Each of a motor's twelve stator teeth needs a carrier for its coil: 1.2 million a year. Datum: the motor's axis, and the front end of the iron pack.

- Tooth: 4 mm wide, 52 ±0.25 mm long, free between radii 15.9 and 24.5 mm. Each coil has a 30° sector.
- Coil: 47 turns of 0.56 mm wire, wound before the carrier goes on from outside. Film 0.19 mm thick is available to line its sides. Tape 0.125 mm thick is stuck along each side of the wound coil and folded round the carrier's outer end, against the yoke, which slides on afterwards from the front.
- Wire ends go to two pins, 1 mm thick and 5.2 mm long with a 1.1 mm knurled band, parallel to the axis at radius 24.5 mm, 2.5 mm either side of the tooth's middle. They span 55.35 to 60.55 mm behind the datum, through a board whose front is at 58.95 mm.
- The housing's bore is 55 mm, but 53 mm in front of the datum; a steel ring lies 7.5 mm in front of the datum.

200 V supply, 2 mm creepage from wire to tooth, 124 °C, soldering at the pins.

Copper room is scarce, so the bobbin has no side walls. Two cheeks, 0.9 mm thick, are joined only by end walls of 2.3 mm, and the film closes the flanks. A 0.9 mm wall there would cost more than a layer of wire. With the film in, 6.2 mm remains between the cheeks, enough for ten turns side by side.

The passage is 4.24 x 52.7 mm: 0.12 mm of play a side, and 0.45 mm at the longest pack. A mandrel fills it during winding, since the open frame is weak alone. Both cheeks stay at least 0.16 mm inside the 30° sector.

A block 7.6 mm wide on the outer cheek carries the pins, in 1 mm holes 2.8 mm deep that the knurled bands bite into. It lies beyond the iron's end, clear of the yoke.

PBT-GF30 V0 suits 124 °C and the voltage. It melts at about 225 °C, below the heat of a soldering iron, so each joint must be made within two or three seconds, and the pins' hold tried afterwards on samples. The mould parts along the tooth's middle plane, with 0.5° of draft.

The part in CadQuery (millimetres):

```python
"""Bobbin."""

from math import radians, tan
import cadquery as cq

TEETH = 12
SHEET_T = 0.5
SHEETS = 104
STATOR_D = 55
STATOR_BORE = 30
TOOTH_W = 4
SHOE_END = 15.9
YOKE_FROM = 24.5
BOBBIN_WALL, BOBBIN_END, BOBBIN_R, BOBBIN_DRAFT = 0.9, 2.3, 0.5, 0.5
BOBBIN_SEAT, SIDE_PLAY, END_PLAY, YOKE_ROOM = 0.05, 0.12, 0.7, 0.2  # a bobbin is seated on the shoe and on the pack's front end
COIL_GAP = 0.17
TERMINAL_W, TERMINAL_REACH, TERMINAL_FROM, TERMINAL_TO = 7.6, 25.8, 1.8, 5.5
PIN_D = 1
PIN_DEPTH = 2.8
PIN_OUT = 24.5
PIN_ASIDE = 2.5
STACK_L = SHEETS * SHEET_T
TOOTH_PITCH = 360 / TEETH
WINDOW_L = STACK_L + END_PLAY


def slope(depth, angle):
    return depth * tan(radians(angle))


BOBBIN_FROM, BOBBIN_TO = SHOE_END + BOBBIN_SEAT, YOKE_FROM - YOKE_ROOM
TUBE_W, TUBE_L = TOOTH_W + 2 * SIDE_PLAY, WINDOW_L + 2 * BOBBIN_END
TERMINAL_TOP = WINDOW_L / 2 + TERMINAL_TO


def sector_width(x):
    """The width that one coil may fill at the distance x from the axis."""
    return 2 * (slope(x, TOOTH_PITCH / 2) - COIL_GAP)


def bobbin_passage(past=1):
    """The drafted passage for the tooth, running past both ends of the bobbin."""
    length = BOBBIN_TO - BOBBIN_FROM
    near = -2 * slope(past, BOBBIN_DRAFT)
    far = 2 * slope(length + past, BOBBIN_DRAFT)
    return (
        cq.Workplane("YZ", origin=(BOBBIN_FROM - past, 0, 0))
        .rect(TUBE_W + near, WINDOW_L + near)
        .workplane(offset=length + 2 * past)
        .rect(TUBE_W + far, WINDOW_L + far)
        .loft(ruled=True)
    )


def bobbin_blank():
    """The bobbin without its holes: X from the motor's axis outward, z = 0 in the middle of its window."""
    blank = (
        cq.Workplane("YZ", origin=(BOBBIN_FROM + BOBBIN_WALL / 2, 0, 0))
        .rect(TUBE_W, TUBE_L)
        .extrude(BOBBIN_TO - BOBBIN_FROM - BOBBIN_WALL)
        .edges("|X")
        .fillet(BOBBIN_R)
    )
    # two cheeks, drafted to each side of the parting; the inner one is bevelled to the sector, so that it backs every turn
    outer = BOBBIN_TO - BOBBIN_WALL
    for x, reach, edge in (
        (BOBBIN_FROM, TUBE_L / 2 + BOBBIN_END, BOBBIN_FROM + BOBBIN_WALL),
        (outer, TERMINAL_TOP - BOBBIN_SEAT, outer),
    ):
        cheek = (
            cq.Workplane("XZ")
            .center(x + BOBBIN_WALL / 2, 0)
            .rect(BOBBIN_WALL, 2 * reach)
            .extrude(sector_width(edge) / 2, both=True, taper=BOBBIN_DRAFT)
        )
        blank = blank.union(cheek)
    sector = [(x, sector_width(x) / 2) for x in (STATOR_BORE / 2, STATOR_D / 2)]
    blank = blank.intersect(
        cq.Workplane("XY")
        .polyline([(x, -y) for x, y in sector] + sector[::-1])
        .close()
        .extrude(STACK_L, both=True)
    )
    # the block for the two pins
    block = (
        cq.Workplane("XZ")
        .moveTo(BOBBIN_TO - BOBBIN_WALL / 2, WINDOW_L / 2 + TERMINAL_FROM)
        .rect(TERMINAL_REACH - BOBBIN_TO + BOBBIN_WALL / 2, TERMINAL_TO - TERMINAL_FROM, centered=False)
        .extrude(TERMINAL_W / 2, both=True, taper=BOBBIN_DRAFT)
    )
    return blank.union(block)


pin_holes = (
    cq.Workplane("XY", origin=(0, 0, TERMINAL_TOP))
    .pushPoints([(PIN_OUT, PIN_ASIDE), (PIN_OUT, -PIN_ASIDE)])
    .circle(PIN_D / 2)
    .extrude(-PIN_DEPTH)
)

result = bobbin_blank().cut(bobbin_passage()).cut(pin_holes)
```
